A junction box has to hang under the elbow of a robot arm. The arm offers a flat pad of 84 × 30 mm that faces down, with two M8 threads 50 mm apart; the point midway between them is the datum. The box's back stands upright, parallel to that row and 34 mm behind it, and the box faces forward, toward the wrist. It is held by two M6 screws 135 mm below the pad, 13 and 197 mm along the row from the datum, to the left as one looks forward, and its mounting flange is 200 × 60 mm. With its hoses it weighs 4 kg, and the arm shakes it at up to 3 g in any direction. The air is warm and oily. Quantity: 300 a year.

A level pad and an upright box back call for an angle, and one bend in sheet gives it without welding. I choose 6 mm S235. That is thick enough to tap M6 straight into it, with six turns of thread, so no nuts are needed behind the box.

The worst load is fore and aft, square to the upright: 120 N at 135 mm gives 16 Nm at the bend. The bend is 84 mm wide, so 16 Nm over 84 × 6²/6 mm³ is 32 MPa. The box's middle also lies 105 mm along the row, so the same load twists the upright by 120 N × 105 mm = 12.6 Nm. Over 84 × 6²/3 mm³ that is 12.5 MPa of shear. Together they come to √(32² + 3 × 12.5²) = 39 MPa, a sixth of the steel's yield of 235 MPa.

The foot matches the pad's 84 mm length and has two 9 mm holes. The upright widens to one side, to 257 mm, because the box sits off to that side; its edge on the foot's side slopes away from the pad. The inside bend radius is 6 mm, equal to the thickness. The blank is laser-cut, bent, tapped, tumbled to take off the sharp edges, and painted.

The model, in build123d:

```python
"""Box bracket, drawn upside down: the origin is the datum on the pad, x runs left along the row of threads, y forward and z down."""

from dataclasses import dataclass, replace
from build123d import *

X, Y, Z = Vector(1, 0, 0), Vector(0, 1, 0), Vector(0, 0, 1)
STOCK = 3  # on the machined faces of castings
LEAD = 0.8  # lead-in chamfers
PITCH = {3: 0.5, 4: 0.7, 5: 0.8, 6: 1, 8: 1.25, 10: 1.5, 12: 1.75, 16: 2, 20: 2.5, 24: 3}
CLEAR = {3: 3.2, 4: 4.5, 5: 5.5, 6: 6.6, 8: 9, 10: 11, 12: 13.5, 16: 17.5, 24: 25}


def on(origin, z, x=None):
    """The place at origin whose z and x point the given ways."""
    return Plane(origin, x or (Y if abs(z.X) > 0.9 else X), z).location


def spot(place, *point):
    """Where a point of that place lies."""
    return (place * Pos(*point)).position


def way(place, direction):
    return spot(place, direction) - place.position


def outline(points):
    """A face through corners (x, y) or (x, y, radius)."""
    with BuildSketch() as sketch:
        turn = sum(a[0] * b[1] - a[1] * b[0] for a, b in zip(points, [*points[1:], points[0]]))
        Polygon(*[p[:2] for p in (points if turn > 0 else points[::-1])], align=None)
        for x, y, radius in (p for p in points if len(p) > 2 and p[2]):
            fillet(sketch.vertices().sort_by_distance((x, y, 0))[0], radius)
    return sketch.sketch


def rectangle(w, h, radius, x=0, y=0):
    return [(x + i * w / 2, y + j * h / 2, radius) for i, j in ((-1, -1), (1, -1), (1, 1), (-1, 1))]


def turned(profile):
    """A profile of (r, z) corners revolved about z."""
    with BuildPart() as part:
        revolve(Plane.XZ * outline(profile), Axis.Z)
    return part.part


def slab(shape, z0, z1, edge=0, place=Location()):
    """An outline extruded from z0 to z1 of a place, with both rims rounded."""
    with BuildPart() as part:
        extrude(Pos(0, 0, z0) * (outline(shape) if isinstance(shape, list) else shape), z1 - z0, Z)
        if edge:
            fillet(part.edges().group_by(Axis.Z)[0] + part.edges().group_by(Axis.Z)[-1], edge)
    return place * part.part


def across(shape, y0, y1, edge=0):
    """An outline in (x, z) extruded from y0 to y1."""
    return slab(shape, -max(y0, y1), -min(y0, y1), edge, on((0, 0, 0), -Y))


@dataclass(frozen=True)
class Feature:
    """Something repeated at points; out points away from the metal, toward the tool or the screw's head."""
    points: list
    out: Vector

    def at(self, place):
        return replace(self, points=[spot(place, Vector(p)) for p in self.points], out=way(place, self.out))

    def seen(self, place):
        """The same, in the coordinates of a piece that stands at place."""
        return self.at(place.inverse())

    @property
    def places(self):
        return [Plane(p, z_dir=self.out).location for p in self.points]


@dataclass(frozen=True)
class Holes(Feature):
    """Drilled holes; thread is the length that is tapped, to d."""
    d: float
    depth: float
    thread: float = 0
    fine: float = 0
    reamed: bool = False

    @property
    def pitch(self):
        return self.fine or PITCH[self.d]

    @property
    def drill(self):
        return self.d - self.pitch if self.thread else self.d - 0.25 * self.reamed

    def cutter(self):
        r = (self.drill if self.thread else self.d) / 2
        mouth = [(self.d / 2, 0), (self.d / 2, -self.thread), (r, -self.thread)] if self.thread else [(r, 0)]
        return turned([(0, 0), *mouth, (r, -self.depth), (0, -self.depth - 0.6 * r)])


@dataclass(frozen=True)
class Seat(Feature):
    """A round face or bore, milled down to the points; mouth is the height of a fitting bore's lead-in."""
    d: float
    height: float
    name: str
    mouth: float = 0

    def cutter(self):
        r, top = self.d / 2, self.mouth or self.height
        wall = [(r, top - LEAD), (r + LEAD + 0.5, top + 0.5), (0, top + 0.5)] if self.mouth else [(r, top), (0, top)]
        return turned([(0, 0), (r, 0), *wall])


@dataclass(frozen=True)
class SpotFaces(Seat):
    """Shallow seats of the size of a flat drill."""


@dataclass(frozen=True)
class Flat:
    """A face milled down to z = 0 of a place, within a rounded rectangle."""
    place: Location
    w: float
    h: float
    height: float
    name: str
    radius: float = 11

    def at(self, place):
        return replace(self, place=place * self.place)

    @property
    def places(self):
        return [self.place]

    @property
    def out(self):
        return way(self.place, Z)

    def cutter(self):
        return slab(rectangle(self.w, self.h, self.radius), 0, self.height)


@dataclass(frozen=True)
class Screws(Feature):
    """Screws whose heads bear at the points, and whose threads begin after grip."""
    d: int
    length: float
    grip: float

    @property
    def clear(self):
        return Holes(self.points, self.out, CLEAR[self.d], self.grip + 1)

    @property
    def tapped(self):
        thread = self.length - self.grip + 2 * PITCH[self.d]
        return Holes([Vector(p) - self.out * self.grip for p in self.points], self.out, self.d, thread + 2 * PITCH[self.d], thread)

    def spot_faces(self, d):
        return SpotFaces(self.points, self.out, d, 2 * STOCK, "seats of the screw heads")

    def through(self, wall):
        return replace(self, length=self.grip + wall + 1).tapped


SHEET_T, SHEET_R = 6, 6
BOX_BRACKET_AT = on((175, 0, 68), -Z, Y)
BOX_BRACKET_SCREWS = Screws([Vector(s * 25, 0, SHEET_T) for s in (-1, 1)], Z, 8, 20, SHEET_T)
BOX_AT = BOX_BRACKET_AT * on((105, -40 + SHEET_T, 135), Y)
BOX_SCREWS = Screws([Vector(s * 92, 0, 4) for s in (-1, 1)], Z, 6, 10, 4)


def angle_bracket(foot, upright, offset=40, window=()):
    """Sheet bent once: a foot (x0, x1, y1) on z = 0, and an upright outline in (x, z) whose outside lies at y = -offset."""
    x0, x1, y1 = foot
    knee = SHEET_R + SHEET_T
    with BuildPart() as part:
        profile = [(y1, 0), (-offset, 0, knee), (-offset, knee + 1), (SHEET_T - offset, knee + 1), (SHEET_T - offset, SHEET_T, SHEET_R), (y1, SHEET_T)]
        add(slab(profile, x0, x1, place=on((0, 0, 0), X)))
        add(across([(x0, knee + 1), (x1, knee + 1), *upright], -offset, SHEET_T - offset))
        if window:
            add(across(window, -offset, SHEET_T - offset), mode=Mode.SUBTRACT)
    return part.part


BOX_BRACKET = ((-42, 42, 16), [(42, 40, 8), (215, 70, 12), (215, 195, 12), (-42, 195, 12)])
BOX_BRACKET_WORK = [BOX_BRACKET_SCREWS.clear, BOX_SCREWS.tapped.at(BOX_AT).seen(BOX_BRACKET_AT)]
blank = angle_bracket(*BOX_BRACKET)
work = BOX_BRACKET_WORK

with BuildPart() as part:
    add(blank)
    for kinds in ((Seat, Flat), Holes):
        cutters = [place * cutter for f in work if isinstance(f, kinds) for cutter in [f.cutter().solid()] for place in f.places]
        if cutters:
            add(cutters, mode=Mode.SUBTRACT, clean=False)

result = part.part
```
